The index finger of a prosthetic hand has a flat aluminium core, 4 mm thick, and needs a soft, tough outside that fills a glove's finger.

From the pivot, x toward the tip, y toward the back, z = 0 at mid-thickness:
- The core runs straight to x = 47, about 10 mm deep, then bends palmward to a tip near (80, -25). It has four holes, 2.8 to 4 mm, along its length.
- A 2 mm steel pin crosses it at (78, -25), from z = -2 to +4.
- Keep the root bare up to x = 7 for washers and the frame. At x = 14 the core has a 6 mm hole for a tie rod, which must stay open, and 8 mm sleeves and washers must reach both faces of the core.
- The thumb's flat tip presses toward the back at (81, -28) with up to 50 N, but covers only z above 3.3.
- The middle finger's mid-plane is at z = 18.
- It must not creep along the core.

A slipped-on sleeve would creep, so the cover is moulded round the core. TPU flows through the core's four holes and locks both sides together. The mould parts at mid-thickness, and the sides have 1.5° of draft.

The finger is 9.5 mm thick, which puts 2.75 mm of TPU on each face of the core, with edges rounded to 2.2 mm. Toward the tip the free side narrows to a half width of about 3.5 mm. The side at the thumb stays full, near 5 mm, because the thumb only reaches z above 3.3; a symmetrical taper would leave it next to nothing to press on.

The pad is a flat cut at y = -28 with 0.5 mm edges. Only 1.1 mm of TPU lies between it and the core, and the steel pin, under 2 mm of it, backs the strip beside the core up to z = 4, so the pinch doesn't sink in far. But the pin backs only 2 mm of the pad's length of about 10 mm, from x = 77 to 79. The rest of the strip, and its outer 0.9 mm all along, has no steel behind it and still gives a little. The cover starts at x = 7.5, and round 8.4 mm windows let the sleeves and washers reach the core.

The model, in CadQuery:

```python
"""Index cover."""

import math
import cadquery as cq

LIGHT_PRESS = 0.012
CORE_T = 4
COVER_T = 9.5
COVER_ROUND = 2.2
DRAFT = 1.5
FREE_TIP = 3.3
PINCH_TIP = 5.1
TIP_TAPER = 26
PAD_ROUND = 0.5
GATE_MARK_D, GATE_MARK_H, SEAM_W, SEAM_H, COVER_BLEND = 3.5, 0.15, 0.3, 0.1, 0.5
PAD_PIN_D = 2
FINGER_PAD_PIN = ((78, -25), 6)
HUB_R, TIE_AT = 6.2, 14
TIE_SLEEVE_D = 8
BARE_END = 7.5
LONG_SKIN = [(21.5, -7.3, 3), (24.8, -5.3, 2), (47, -5.3, 2), (64.4, -14.3, 2), (77.6, -30, 3), (91.5, -30, 3.6), (71.6, -8.6, 4), (46, 7.7, 4)]
LONG_PAD = ((81, -28), -90)
LONG_CORE = [(24.5, -3.5, 3), (47.4, -3.5, 3), (66, -13, 3), (FINGER_PAD_PIN[0], 1.9), ((81.5, -24.8), 1.7), (70.6, -9.5, 3), (45.5, 6.2, 3)]
LONG_KEYS = [(35, 1.3, 4), (46, 1, 4), (56.5, -4.2, 4), (67.5, -11, 2.8)]


def polar(radius, angle, centre=(0, 0)):
    return centre[0] + radius * math.cos(math.radians(angle)), centre[1] + radius * math.sin(math.radians(angle))


def heading(angle):
    """The unit complex number at an angle in radians."""
    return complex(math.cos(angle), math.sin(angle))


def outline(*items):
    """A closed wire from items in anticlockwise order: (x, y, radius) is a rounded corner, ((x, y), radius) a round end."""
    rounds = [(complex(*item[0]), item[1]) if len(item) == 2 else (complex(*item[:2]), 0) for item in items]
    ways = [(b - a) / abs(b - a) * heading(math.asin((ra - rb) / abs(b - a))) for (a, ra), (b, rb) in zip(rounds, rounds[1:] + rounds[:1])]
    arcs = []
    for item, (centre, radius), before, after in zip(items, rounds, ways[-1:] + ways, ways):
        ratio = after / before
        turn = math.atan2(ratio.imag, ratio.real)
        if len(item) == 2:
            turn %= math.tau
        else:
            radius = math.copysign(item[2], turn)
            centre += 1j * before * radius - before * item[2] * abs(math.tan(turn / 2))
        points = [centre - 1j * before * radius * heading(turn * part) for part in (0, 0.5, 1)]
        arcs.append([(p.real, p.imag) for p in points])
    sketch = cq.Workplane("XY").moveTo(*arcs[0][0])
    for arc, following in zip(arcs, arcs[1:] + arcs[:1]):
        sketch = sketch.threePointArc(arc[1], arc[2]).lineTo(*following[0])
    return sketch.close()


def dowel(d, length):
    return cq.Workplane("XY").circle(d / 2).extrude(length).faces("<Z or >Z").edges().chamfer(d / 10)


PAD_PIN_HOLE = PAD_PIN_D - LIGHT_PRESS
INDEX_PIN_Z = -CORE_T / 2
HUB = ((0, 0), HUB_R)
SKIN = [(-12, -8.3, 4), *LONG_SKIN, (-12, 8, 4)]


def index_insert():
    """The core as it goes into the mould, with its finger holes shut."""
    spot, length = FINGER_PAD_PIN
    piece = outline(HUB, (19.5, -5.4, 3), *LONG_CORE).extrude(CORE_T / 2, both=True)
    for x, y, d in [*LONG_KEYS, (*spot, PAD_PIN_HOLE)]:
        piece = piece.cut(cq.Workplane("XY").moveTo(x, y).circle(d / 2).extrude(CORE_T, both=True))
    return piece.union(dowel(PAD_PIN_D, length).translate((*spot, INDEX_PIN_Z)))


def beyond_pad(lean=0.0):
    """All that lies in front of the pad's face."""
    middle, facing = LONG_PAD
    plane = cq.Plane(origin=(*middle, 0), normal=(*polar(1, facing), math.tan(math.radians(lean))))
    return cq.Workplane(plane).rect(100, 100).extrude(20)


def bare_root():
    """The outline of the root that stays free."""
    return cq.Workplane("XY").moveTo((BARE_END - 25) / 2, 0).rect(BARE_END + 25, 40)


def cover_half(tip):
    """What one half of the mould forms, above the middle plane."""
    plan = outline(*SKIN).val()
    box = plan.BoundingBox()
    start, end = box.xmin - 1, box.xmax + 1

    def is_rim(edge):
        """True for an upper edge that runs along the outline, not across the digit."""
        middle = edge.positionAt(0.5)
        return min(v.Z for v in edge.Vertices()) > 1 and cq.Vertex.makeVertex(middle.x, middle.y, 0).distance(plan) < 0.5

    # seen from the palm, the last joint curves to the tip's width
    side = (
        cq.Workplane("XZ")
        .moveTo(end, tip)
        .lineTo(end, -1)
        .lineTo(start, -1)
        .lineTo(start, COVER_T / 2)
        .lineTo(end - TIP_TAPER, COVER_T / 2)
        .tangentArcPoint((end, tip), relative=False)
        .close()
        .extrude(end, both=True)
    )
    piece = outline(*SKIN).extrude(COVER_T, taper=DRAFT).intersect(side)
    piece = piece.edges().filter(is_rim).fillet(COVER_ROUND)
    piece = piece.cut(beyond_pad(DRAFT))
    piece = piece.faces("<Y").edges().filter(lambda e: e.Center().z > 0.01).fillet(PAD_ROUND)

    # the cuts widen away from the middle plane, as the mould's steel leaves them
    piece = piece.cut(bare_root().extrude(COVER_T, taper=-DRAFT))
    piece = piece.faces("<X").edges().filter(lambda e: e.Center().z > 0.01).fillet(COVER_BLEND)
    window = (
        cq.Workplane("XY", origin=(TIE_AT, 0, CORE_T / 2))
        .circle((TIE_SLEEVE_D + 0.4) / 2)
        .extrude(COVER_T, taper=-DRAFT)
    )
    piece = piece.cut(window)
    return piece.edges(cq.selectors.NearestToPointSelector((TIE_AT, 0, COVER_T / 2))).fillet(COVER_BLEND)


def make_index_cover():
    """A skin moulded over its core."""
    middle, facing = LONG_PAD
    # the fine ridge where the mould parts
    seam = (
        outline(*SKIN)
        .extrude(SEAM_W / 2)
        .cut(beyond_pad())
        .edges("|Z and <Y")
        .fillet(PAD_ROUND)
        .cut(bare_root().extrude(SEAM_W))
        .faces(">Z")
        .wires()
        .toPending()
        .offset2D(SEAM_H)
        .extrude(-SEAM_W, combine=False)
    )
    gate_mark = cq.Solid.makeCone(
        GATE_MARK_D / 2 - 0.2,
        GATE_MARK_D / 2 + 0.2,
        0.4,
        cq.Vector(*polar(GATE_MARK_H, facing, middle), 0),
        cq.Vector(*polar(-1, facing), 0),
    )
    return (
        seam.union(cover_half(FREE_TIP).mirror("XY"))
        .union(cover_half(PINCH_TIP))
        .union(cq.Workplane(obj=gate_mark))
        .cut(index_insert())
    )


result = make_index_cover()
```
